Needed: the last gear of a toy-size gearbox, to slow the stage before it 3.6 times. Its axis is 11.5 mm from that of an acetal pinion with ten teeth of module 0.5, shifted outward by 0.3 modules. Along the axis, from the motor's middle plane and outboard positive, the pinion's teeth span -5.7 to -1.2 mm. Beside them, from -1.2 to 1.4 mm, a larger wheel on the pinion's axis reaches 8.6 mm from it. The gear sits on a knurled 2 mm steel shaft whose collar begins at 3.7 mm; the inner wall is at -6 mm, and the housing leaves a radius of 9.9 mm. It passes 20 N mm in running and 90 N mm at stall, at up to 320 rpm, greased. 100,000 are needed a year.

Ten teeth times 3.6 gives 36, and with module 0.5 the centres come to 11.5 mm if the gear is shifted inward by the 0.3 modules that the pinion is shifted outward. The tips are then at 9.35 mm, inside the housing. At stall the teeth carry 90 / 9 = 10 N on a face 3.1 mm wide, about 18 MPa at the root with a form factor of 0.35. Moulded PA6 bears that, and it wears well against acetal. The large wheel beside the pinion comes within 2.9 mm of this axis, so the hub stays about 5 mm across and clears it by 0.3 mm. The hub runs on to 3.7 mm, against the shaft's collar, which gives 8.5 mm of press fit in a 1.95 mm bore, behind a lead-in of 0.3 mm. Recesses on both faces leave a web 1.4 mm thick, so that the rim doesn't sink or warp.

CAD program (CadQuery, mm):

```python
"""Output gear."""

from math import acos, copysign, cos, degrees, pi, radians, sin, tan
import cadquery as cq

DRAFT = 1  # degrees, the hub's short inboard end
SEAT_DRAFT = 0.6  # degrees, the hub's long outboard end
LEAN, SEAT_LEAN = tan(radians(DRAFT)), tan(radians(SEAT_DRAFT))
LEAD_IN, BLEND = 0.3, 0.4  # chamfer at a mouth, radius in an inside corner
MODULE, PRESSURE, BACKLASH = 0.5, 20, 0.08
OUTPUT_Z = 36
SHIFT = 0.3
OUTPUT_HUB, OUTPUT_HUB_D = (-5.1, 3.7), 5
OUTPUT_FACE = (-4.9, -1.8)
GEAR_WEB = 1.4
SHAFT_D = 2
PRESS = 0.05


def turned(points):
    """A solid of revolution about z, from (radius, z) points."""
    return cq.Workplane("XZ").polyline(points).close().revolve(360, (0, 0, 0), (0, 1, 0))


def post(d, root, tip, lean=LEAN):
    """A drafted post or core pin along z, d across at its tip."""
    return turned([(0, root), (d / 2 + abs(tip - root) * lean, root), (d / 2, tip), (0, tip)])


def bore(d, mouth, end, lead=0.2):
    """A straight bore with a lead-in at its mouth."""
    r = d / 2
    return turned([(0, mouth), (r + lead, mouth), (r, mouth + copysign(LEAD_IN, end - mouth)), (r, end), (0, end)])


def polar(r, angle):
    return r * cos(radians(angle)), r * sin(radians(angle))


def half_tooth(teeth, shift, r):
    """Half the angle, in radians, that an involute tooth takes at radius r."""
    pressure, pitch_r = radians(PRESSURE), MODULE * teeth / 2
    roll = acos(min(1, pitch_r * cos(pressure) / r))
    thick = MODULE * (pi / 2 + 2 * shift * tan(pressure)) - BACKLASH / 2
    return thick / 2 / pitch_r + tan(pressure) - pressure - tan(roll) + roll


def root_radius(teeth, shift):
    return MODULE * (teeth / 2 + shift - 1.25)


def spur(z, teeth, shift):
    """A ring of involute teeth at height z, with one tooth on x."""
    root, tip = root_radius(teeth, shift), MODULE * (teeth / 2 + shift + 1)
    start = MODULE * teeth / 2 * cos(radians(PRESSURE))
    flank = [(r, degrees(half_tooth(teeth, shift, r))) for r in (start, (start + tip) / 2, tip)]
    foot = flank[0][1]
    shape = cq.Workplane("XY", origin=(0, 0, z)).moveTo(*polar(root, -foot))
    for k in range(teeth):
        middle = 360 * k / teeth
        if k:
            shape = shape.lineTo(*polar(root, middle - foot))
        rising = [polar(r, middle - half) for r, half in flank]
        falling = [polar(r, middle + half) for r, half in reversed(flank)]
        shape = (
            shape.lineTo(*rising[0])
            .threePointArc(rising[1], rising[2])
            .lineTo(*falling[0])
            .threePointArc(falling[1], falling[2])
            .lineTo(*polar(root, middle + foot))
        )
    return shape.close()


def web_recess(teeth, hub_d, face, floor):
    """The ring that is cored out of a wheel between its hub and its rim."""
    inner, outer = hub_d / 2 + 0.2, root_radius(teeth, -SHIFT) - 1.3
    return (
        turned([(inner, face), (outer, face), (outer - 0.2, floor), (inner + 0.2, floor)])
        .edges("%CIRCLE")
        .filter(lambda e: abs(e.Center().z - floor) < 0.01)
        .fillet(BLEND)
    )


(low, high), (inner, outer) = OUTPUT_FACE, OUTPUT_HUB
gear = (
    spur(low, OUTPUT_Z, -SHIFT)
    .extrude(high - low)
    .union(post(OUTPUT_HUB_D, high, outer, SEAT_LEAN))
    .union(post(OUTPUT_HUB_D, low, inner))
)
for face, way in ((low, -1), (high, 1)):
    gear = gear.cut(web_recess(OUTPUT_Z, OUTPUT_HUB_D, face, (low + high + way * GEAR_WEB) / 2))
gear = gear.cut(bore(SHAFT_D - PRESS, outer, inner))

result = gear
```
